Please design the fixed tube that leads a 32 mm cable harness up through a robot's hollow swing joint and keeps the joint's grease off it.

Heights count from the floor of a recess in the base, 88 mm across and 9 mm deep, with four M4 threads on a 72 mm circle. Around the tube, nothing may stand above the recess, because the reducer covers it.

- 9 to 21 mm: the reducer's fixed bore, 55.4 mm. Grease must not pass here.
- 21 to 118 mm: a bore of 58 mm that spins at up to about 1,000 rpm.
- 121 to 129 mm: a 55 × 70 × 8 lip seal in the turret, which turns round the tube at up to 170°/s and is lowered over it from above.
- 135 mm: the turret's roof, which the tube must pass.

We build 400 robots a year, one tube in each.

The seal sets the outside at 55 mm, which leaves 1.5 mm all round inside the spinning bore. A 47 mm bore gives the harness 15 mm of room and leaves a 4 mm wall.

The tube is turned from C45 hollow bar, with bore, outside and flange in one chucking, so the seal's track runs true to the foot. At 170°/s the lip slides at only 0.08 m/s, so the track is not hardened.

The flange is 87.8 mm across and 4 mm thick. With 4 mm screw heads on top it stays 1 mm below the recess's rim. At 15 mm up, in the middle of the fixed bore, a groove of 52.2 mm root diameter takes a 2 mm O-ring; the 1.6 mm gap squeezes it by 20%. The tube is 140 mm long, 5 mm proud of the roof. A taper at its top, 2 mm deep and 5.5 mm long, leads the seal on: it narrows the end to 51 mm at 20°. A 55 mm lip seal wants about 51 mm and 15 to 30°; a plain 1.2 mm chamfer at 45° would leave 52.6 mm, and the lip could fold as the turret comes down. The taper starts 134.5 mm up, clear of the seal, and leaves a rim 0.8 mm wide beside the bore's chamfer. Its edges, which the program draws sharp, must be rounded and polished in the making, so that they don't cut the lip.

CAD program (build123d, mm):

```python
"""Cable tube."""

import math
from typing import NamedTuple
from build123d import *

PX, NX, PY, NY, PZ, NZ = (Vector(v) for v in ((1, 0, 0), (-1, 0, 0), (0, 1, 0), (0, -1, 0), (0, 0, 1), (0, 0, -1)))
PITCH = {3: 0.5, 4: 0.7, 5: 0.8, 6: 1, 8: 1.25, 10: 1.5, 12: 1.75, 16: 2}
CLEAR = {3: 3.4, 4: 4.5, 5: 5.5, 6: 6.6, 8: 9, 10: 11, 12: 13.5, 16: 18}
SINK = {3: 6.5, 4: 8, 5: 9.5, 6: 11, 8: 15, 10: 18, 12: 20}
WIDE_PLAY = 0.2
LEAD_IN = 0.6
GLAND = (2.8, 1.6)


class Bolts(NamedTuple):
    """A circle of screws: its diameter, their number and thread, and the angle of the first."""
    d: float
    count: int
    m: float
    phase: float = 0


class Holes(NamedTuple):
    """Like holes. way points out of their mouths; kind is drill, flat, tap, ream or bore; head and sink are a counterbore."""
    name: str
    kind: str
    way: Vector
    spots: list
    d: float
    depth: float
    head: float = 0
    sink: float = 0
    pitch: float = 0


class Pad(NamedTuple):
    """A machined face: all that stands up to `high` above its outline is cut away."""
    name: str
    outline: Sketch
    way: Vector
    high: float


TUBE_RING = 52
TUBE_RING_AT = 15
TUBE_D = 55
TUBE_BORE = 47
TUBE_LENGTH = 140
TUBE_LEAD = (2, 5.5)  # the taper that leads the lip seal on: its depth and length; its edges are drawn sharp, and must be rounded and polished
TUBE_FLANGE = (88, 4)
TUBE_SCREWS = Bolts(72, 4, 4, 45)


def polar(radius, angle, centre=(0, 0)):
    return centre[0] + radius * math.cos(math.radians(angle)), centre[1] + radius * math.sin(math.radians(angle))


def facing(way, at=(0, 0, 0)):
    return Plane(at, x_dir=PY if abs(way.X) > 0.99 else PX if abs(way.X) < 0.01 else PZ, z_dir=way)


def circle(way, at, bolts):
    return [facing(way, at).from_local_coords((*polar(bolts.d / 2, bolts.phase + 360 * k / bolts.count), 0)) for k in range(bolts.count)]


def cleared(name, way, at, bolts, depth, sink=0):
    return Holes(name, "drill", way, circle(way, at, bolts), CLEAR[bolts.m], depth, SINK[bolts.m] if sink else 0, sink)


def pitch_of(holes):
    return holes.pitch or PITCH[holes.d]


def core_of(holes):
    """The tap drill, and how deep it goes."""
    return round((holes.d - pitch_of(holes)) * 10 + 0.01) / 10, holes.depth + 2 * pitch_of(holes)


def outline(points, plane=Plane.XY):
    """A polygon; a third number rounds that corner."""
    if sum(p[0] * q[1] - p[1] * q[0] for p, q in zip(points, [*points[1:], points[0]])) < 0:
        points = points[::-1]
    face = Face(Wire.make_polygon([p[:2] for p in points]))
    for radius in {p[2] for p in points if len(p) > 2 and p[2]}:
        spots = [p[:2] for p in points if p[2:] == (radius,)]
        face = face.fillet_2d(radius, [v for v in face.vertices() if any(math.dist((v.X, v.Y), p) < 1e-6 for p in spots)])
    return Sketch([face.moved(plane.location)])


def broken(profile):
    """The corners (diameter, z) of a turned section as (radius, z); a third number chamfers that corner."""
    points, out = [Vector(p[0] / 2, p[1]) for p in profile], []
    for k, (corner, p) in enumerate(zip(profile, points)):
        out += [p + (points[(k + step) % len(points)] - p).normalized() * corner[2] for step in (-1, 1)] if len(corner) > 2 else [p]
    return [(round(p.X, 4), round(p.Y, 4)) for p in out]


def turned(profile):
    return outline(broken(profile), Plane.XZ)


def hole_section(holes):
    """From the mouth down, as (diameter, z)."""
    d, depth = holes.d, holes.depth
    if holes.kind == "bore":
        steps = [(d + 2 * LEAD_IN, 0), (d, -LEAD_IN), (d, -depth)]
    else:
        steps = [*([(holes.head, 0), (holes.head, -holes.sink), (d, -holes.sink)] if holes.head else [(d, 0)]), (d, -depth)]
    if holes.kind == "tap":
        core, bottom = core_of(holes)
        steps += [(core, -depth), (core, -bottom)]
    return [(0, 0), *steps, (0, steps[-1][1])]


def machine(features):
    """Cuts faces, seats and holes into the piece that is being built."""
    cutters = []
    for f in features:
        if isinstance(f, Pad):
            cutters += [Solid.extrude(face, f.way * f.high) for face in f.outline.faces()]
        else:
            hole = Solid.revolve(Face(Wire.make_polygon([(d / 2, 0, z) for d, z in hole_section(f)])), 360, Axis.Z)
            cutters += [hole.moved(facing(f.way, spot).location) for spot in f.spots]
    if cutters:
        add(cutters, mode=Mode.SUBTRACT)


CABLE_TUBE = [(TUBE_BORE, 0, 1), (TUBE_FLANGE[0] - WIDE_PLAY, 0, 0.5), (TUBE_FLANGE[0] - WIDE_PLAY, TUBE_FLANGE[1], 0.5), (TUBE_D, TUBE_FLANGE[1]), (TUBE_D, TUBE_LENGTH - TUBE_LEAD[1]), (TUBE_D - 2 * TUBE_LEAD[0], TUBE_LENGTH), (TUBE_BORE, TUBE_LENGTH, 1.2)]
TUBE_GROOVE = (TUBE_RING + 0.2, TUBE_RING_AT - GLAND[0] / 2, TUBE_RING_AT + GLAND[0] / 2)
CABLE_TUBE_CUTS = [cleared("Screw holes", NZ, (0, 0, 0), TUBE_SCREWS, TUBE_FLANGE[1] + 0.5)]
profile = CABLE_TUBE
groove = TUBE_GROOVE
features = CABLE_TUBE_CUTS

root, low, high = groove
with BuildPart() as piece:
    revolve(turned(profile), Axis.Z)
    revolve(turned([(root, low), (root + 8, low), (root + 8, high), (root, high)]), Axis.Z, mode=Mode.SUBTRACT)
    machine(features)

result = piece.part
```
